A flat steel foot runs forward from under a benchtop printer to keep it from tipping. Bare, it looks unfinished and its edges catch cloths. Design its cover.

Datum: y forwards from the printer's front face, x from the foot's centreline, z up from the foot's underside.

- Steel foot: 3 mm thick, 46.8 mm wide, rounded at its front corners, reaching y = 117.4 and running on under the printer.
- It has four countersunk 3.4 mm holes for M3 screws from below, at x = ±15, y = 12 and 95.5.
- The table is 1 mm below the foot. The printer's front face is upright and 34 mm high here.
- The steel carries the load. The cover sees a leaning hand, spilt paste and wiping.
- It must come off for cleaning, again and again.
- One a printer, 120 a year.

A hand may lean on it, but the steel does the work, so a thin hood is enough: PA12 with 2.5 mm walls, printed from powder because 120 a year won't pay for a mould.

Outside it is 53 mm wide, 26 mm high and reaches y = 120.5. At the sides and front that leaves 0.6 mm between wall and steel at the underside, and 0.3 mm at the steel's upper face. Sides and front lean in by 2 mm towards the top, and the upper edges are rounded to 2.5 mm, so paste wipes off. At the rear it stops 0.2 mm short of the printer, and an opening 48 mm wide and 3.2 mm high lets the steel pass.

Four 9 mm posts run from the roof down to the steel's upper face. They carry a leaning hand straight into it. Each has a pocket for a brass M3 insert, since screws cut into nylon would wear out with repeated removal.

The part in CadQuery (millimetres):

```python
"""Foot cover.

Here y runs backwards from the middle of the printer's depth: its front face is at y = -66.5, and the foot reaches forwards to -y. x and z are the brief's.
"""

import cadquery as cq

SIDES = (-1, 1)
INSERT_D, INSERT_L = 4, 4  # M3 heat-set insert
DEPTH = 133
HALF = DEPTH / 2
CAP_WALL = 2.5
FOOT_W = 53
FOOT_L = 120.5
FOOT_H = 27
FOOT_DRAFT = 2
FOOT_PLATE_T = 3
PAD_T = 1

FOOT_COVER_SPOTS = [(side * 15, -HALF - y) for side in SIDES for y in (12, FOOT_L - 25)]


def foot_body(inset):
    sections = []
    r = 5 - inset
    for z, lean in ((0, 0), (FOOT_H - PAD_T - inset, FOOT_DRAFT)):
        half, tip, heel = FOOT_W / 2 - inset - lean, -HALF - FOOT_L + inset + lean, -HALF - 0.2 - inset
        section = (
            cq.Workplane("XY", origin=(0, 0, z))
            .moveTo(half, heel)
            .lineTo(half, tip + r)
            .tangentArcPoint((-r, -r))
            .lineTo(r - half, tip)
            .tangentArcPoint((-r, r))
            .lineTo(-half, heel)
            .close()
        )
        sections.append(section.val())
    body = cq.Workplane(obj=cq.Solid.makeLoft(sections, True))
    if not inset:
        body = body.faces(">Z").edges("not >Y").fillet(2.5)
    return body


outside, room = foot_body(0), foot_body(CAP_WALL)
notch = cq.Workplane("XY", origin=(0, -HALF - 2 * CAP_WALL, 0)).box(
    FOOT_W - 2 * CAP_WALL, 2 * CAP_WALL, FOOT_PLATE_T + 0.2, centered=(True, False, False)
)
posts = (
    cq.Workplane("XY", origin=(0, 0, FOOT_PLATE_T))
    .pushPoints(FOOT_COVER_SPOTS)
    .circle(9 / 2)
    .extrude(FOOT_H - PAD_T - 1 - FOOT_PLATE_T)
)
# Holes for heat-set inserts.
pockets = (
    cq.Workplane("XY", origin=(0, 0, FOOT_PLATE_T))
    .pushPoints(FOOT_COVER_SPOTS)
    .circle(INSERT_D / 2)
    .extrude(INSERT_L + 1)
)

cover = outside.cut(room).cut(notch).union(posts).cut(pockets)

result = cover
```
